Three gearmotors that close the fingers of a prosthetic hand need a common mount in the palm. Datum: the middle motor's shaft at its gearhead's front face, z along the shaft, y toward the back of the hand.

- The shafts stand at x = 0 and ±23.2. Each gearhead face is 12 × 10 mm (x by y), with a 4 mm boss 0.6 mm high and two M1.6 threads at 4.5 mm each side in x, through a front plate 0.8 mm thick.
- Spools 14.5 mm across turn on the shafts from z = 2.5 upward.
- The palm's floor has flat seats at y = 10.8, one behind each gearhead, at least 10.2 mm wide and 1.7 mm thick. One M2 × 4 screw comes through each from behind at z = −5.5.
- Between the gearheads and those seats the room is free down to z = −13.7.

Each spool pulls sideways with up to 35 N at z = 5.15, with 0.22 N m of torque. Quantity: 20 a year.

Only 2.5 mm lie between gearhead face and spool, so the mount is a 2 mm sheet with countersunk screws flush in it, and the spools pass at 0.5 mm. One plate, 61 × 12 mm, carries all three stations, so laser and drilling jig set their pitch and not the assembler.

The countersunk screws centre the gearheads; the holes of 4.2 mm clear their bosses by 0.1 mm all round. The torque puts 0.22 N m / 9 mm = 24 N on each M1.6 screw, and the tendon's pull adds 35 N / 2 = 17.5 N at right angles to that, 30 N together.

Behind each gearhead a tab 10 mm wide is bent down to the floor seat at y = 10.8. It reaches to z = −13.5, which gives it a long foot against the tendon's pull. Its M2 thread has the sheet's full 2 mm, five turns, and the screw comes in from the back, where a driver can reach.

5052-H32 takes the 2 mm inside bend. The blank is laser-cut and the three tabs are bent in one stroke, so they lie in one plane. The plate is then drilled, tapped and anodised.

The part in CadQuery (millimetres):

```python
"""Motor plate."""

import cadquery as cq

FLOOR_Y = 10
HEAD_SCREW_X = 4.5
DRIVE_PITCH = 23.2
PLATE_LENGTH = 61
PLATE_WIDTH = 12
PLATE_THICK = 2
PLATE_CORNER = 2
PLATE_BEND_R = 2
TAB_WIDTH, TAB_LENGTH, TAB_SINK, TAB_HOLES = 10, 13.5, 0.8, (-5.5, -10.5)
TAB_Y = FLOOR_Y + TAB_SINK
PLATE_BORE, PLATE_HOLE, PLATE_SINK = 4.2, 1.8, 3.2
DRIVE_X = (-DRIVE_PITCH, 0, DRIVE_PITCH)


def gearhead_seat(body, x):
    """Holes for a gearhead's boss and two countersunk M1.6 screws, through PLATE_THICK above z = 0."""
    top = cq.Workplane("XY", origin=(x, 0, PLATE_THICK))
    return (
        body.copyWorkplane(top)
        .hole(PLATE_BORE)
        .copyWorkplane(top)
        .rarray(2 * HEAD_SCREW_X, 1, 2, 1)
        .cskHole(PLATE_HOLE, PLATE_SINK, 90)
    )


length = PLATE_LENGTH
stations = DRIVE_X
tab_holes = TAB_HOLES[:1]

outer = PLATE_BEND_R + PLATE_THICK
plate = (
    cq.Workplane("XY")
    .box(length, PLATE_WIDTH, PLATE_THICK, centered=(True, True, False))
    .edges("|Z")
    .fillet(PLATE_CORNER)
)
tab = (
    cq.Workplane("YZ")
    .moveTo(0, 0)
    .lineTo(TAB_Y - outer, 0)
    .tangentArcPoint((TAB_Y - PLATE_THICK, -PLATE_BEND_R), relative=False)
    .lineTo(TAB_Y - PLATE_THICK, -TAB_LENGTH)
    .lineTo(TAB_Y, -TAB_LENGTH)
    .lineTo(TAB_Y, PLATE_THICK - outer)
    .tangentArcPoint((TAB_Y - outer, PLATE_THICK), relative=False)
    .lineTo(0, PLATE_THICK)
    .close()
    .extrude(TAB_WIDTH / 2, both=True)
)
for x in stations:
    plate = plate.union(tab.translate((x, 0, 0)))
for x in stations:
    plate = gearhead_seat(plate, x)

screw_holes = (
    cq.Workplane("XZ", origin=(0, TAB_Y, 0))
    .pushPoints([(x, z) for x in stations for z in tab_holes])
    .circle(1)  # M2
    .extrude(PLATE_THICK)
)

result = plate.cut(screw_holes)
```
